Please design the guard bar for the flank of a toy console. It keeps fingers off the end of a turning 2 mm shaft. The same piece should serve the left and the right flank: 100,000 a year.

All sizes are from the console's middle plane, the table, and a cross line 99 mm ahead of the shaft. The shaft ends 63.3 mm out, 28.5 mm up. A cap round it reaches 64.35 mm out, from 87.7 mm rearward. The console wall lies 59.3 to 61.3 mm out. It has two slots, open at the top, at 60 and 78 mm; they are 3.24 mm wide with floors 27.45 mm up. The cover goes on afterwards, and its underside is 34.2 mm above the table. Outward there is free room. Children will pull at the bar, and they fit it themselves without tools.

The wall offers two open slots and the cover closes them later, so the bar needs no screws. Two T-shaped feet drop into the slots. Their 3 mm necks span the 2 mm wall with 0.1 mm to spare, and the heads behind it stop the bar from being pulled off. The cover's underside, 0.45 mm above the bar, keeps the feet down.

A 1.6 mm plate runs from 57 to 104 mm, so it covers the shaft's end. Its back lies 64.4 mm out, just clear of the cap. Three ribs of 1.5 mm stiffen it. Ahead of the cap they also run inward, to 0.2 mm from the wall.

The bar is the same above and below its middle line, so one piece turned over fits both flanks. It is moulded in ABS, and a side core forms the necks of the feet.

CAD program (FreeCAD, mm):

```python
"""Side rod. X runs rearward from the brief's cross line. Y = 0 is the middle of the feet, 29 mm above the table;
Y points up on one flank, and down on the other, where the piece is turned over.
Z points away from the console, from the plate's back, 64.4 mm from the middle plane."""

import math
import FreeCAD as App
import Part
from FreeCAD import Vector

WALL = 1.6
DRAFT = 0.6  # degrees
SIDE_ROD_PEGS = (60, 78)
SIDE_PEG = 3


def outline(*points):
    """A polygon."""
    corners = [Vector(*point) for point in points]
    return Part.Face(Part.makePolygon(corners + corners[:1]))


def top_bottom(*points):
    """An outline from its upper half."""
    return outline(*points, *[(x, -y) for x, y in reversed(points) if y])


def pad(x, half_length, half_width, depth):
    """A block from z = 0 down, narrowing on the way."""
    inset = depth * math.tan(math.radians(DRAFT))
    a, b = half_length, half_width
    block = Part.makeWedge(-a, 0, -b, -b + inset, -a + inset, a, depth, b, b - inset, a - inset)
    block.rotate(Vector(0, 0, 0), Vector(1, 0, 0), -90)
    block.translate(Vector(x, 0, 0))
    return block


def barrel(x0, x1, y, half_width, half):
    """Drafted both ways from a parting in the middle."""
    tip = half_width - half * math.tan(math.radians(DRAFT))
    section = outline(
        (x0, y - half_width, 0), (x0, y - tip, -half), (x0, y + tip, -half),
        (x0, y + half_width, 0), (x0, y + tip, half), (x0, y - tip, half),
    )
    return section.extrude(Vector(x1 - x0, 0, 0))


def along_y(points, y0=-60, y1=60):
    """An outline in (x, z), drawn out along y."""
    return outline(*[(x, y0, z) for x, z in points]).extrude(Vector(0, y1 - y0, 0))


def side_rod_pins():
    """Side core for the necks of a side rod's two feet."""
    pins = []
    for x in SIDE_ROD_PEGS:
        for side in (1, -1):
            x0, x1 = sorted((x + side * SIDE_PEG / 2, x + side * 2.6))
            pins.append(Part.makeBox(x1 - x0, 32.6, 2.1, Vector(x0, -2.6, -5.1)))
    return pins


plate = top_bottom((57, 4.2), (101.5, 4.2), (104, 1.5)).extrude(Vector(0, 0, WALL))
fin = along_y([(52, -2.9), (52, 2.2), (54.5, 4.4), (97, 4.4), (101, WALL), (101, 0), (84, 0), (82.5, -2.9)])
fins = [barrel(51, 102, y, 0.75, 5).common(fin) for y in (-4, 0, 4)]
# Its T-shaped feet drop into the chassis wall, and the front cover keeps them there
feet = [pad(x, 2.5, SIDE_PEG / 2 + 0.03, 6.3) for x in SIDE_ROD_PEGS]
rod = plate.multiFuse(fins + feet)
for pin in side_rod_pins():
    rod = rod.cut(pin)

result = rod.removeSplitter()
Part.show(result)
```
